Please design the piece that gives a clamping knob its thread. The knob locks a ramp's arm, which slides inside the lower crossbar of a stair climber.

The crossbar is 6061 aluminium box section, 20 mm deep and 40 mm tall, with 2 mm walls and 2.5 mm corner radii. Your piece sits on its top face, centred on the 20 mm depth, 106 mm to each side of the machine's middle. The bar has a 9 mm hole there for the stud.

The knob has an M8 stud. Tightened, the knob's underside stands 19 mm above the bar's top face. Hand-tight, it pulls with about 2 kN, and it is slackened and tightened for every new chair. Two per machine, 1,200 a year.

The crossbar's 2 mm wall holds less than two turns of M8, so the thread needs its own length. I use a plain round boss of 6061, the bar's own alloy, sawn from stock and welded on.

The bar's top is flat for 20 − 2 × 2.5 = 15 mm, so the boss is 15 mm across and its foot stays on the flat. That leaves 3.5 mm of wall round the thread. At 13 mm high it gives 1.6 diameters of thread and stays 6 mm below the tightened knob. With half of the thread's cylinder counted, 2 kN shears it at 2,000 / (0.5 × π × 8 × 13) = 12 MPa, low even for aluminium softened by welding. It is drilled and tapped right through after welding, so the heat can't distort the thread.

The part in FreeCAD (millimetres):

```python
"""Knob boss."""

import FreeCAD as App
import Part
from FreeCAD import Vector

KNOB_BOSS_H = 13
KNOB_BOSS_D = 15

boss = Part.makeCylinder(KNOB_BOSS_D / 2, KNOB_BOSS_H)
# M8 through, at the thread's full diameter
hole = Part.makeCylinder(8 / 2, KNOB_BOSS_H + 2, Vector(0, 0, -1))

result = boss.cut(hole)
Part.show(result)
```
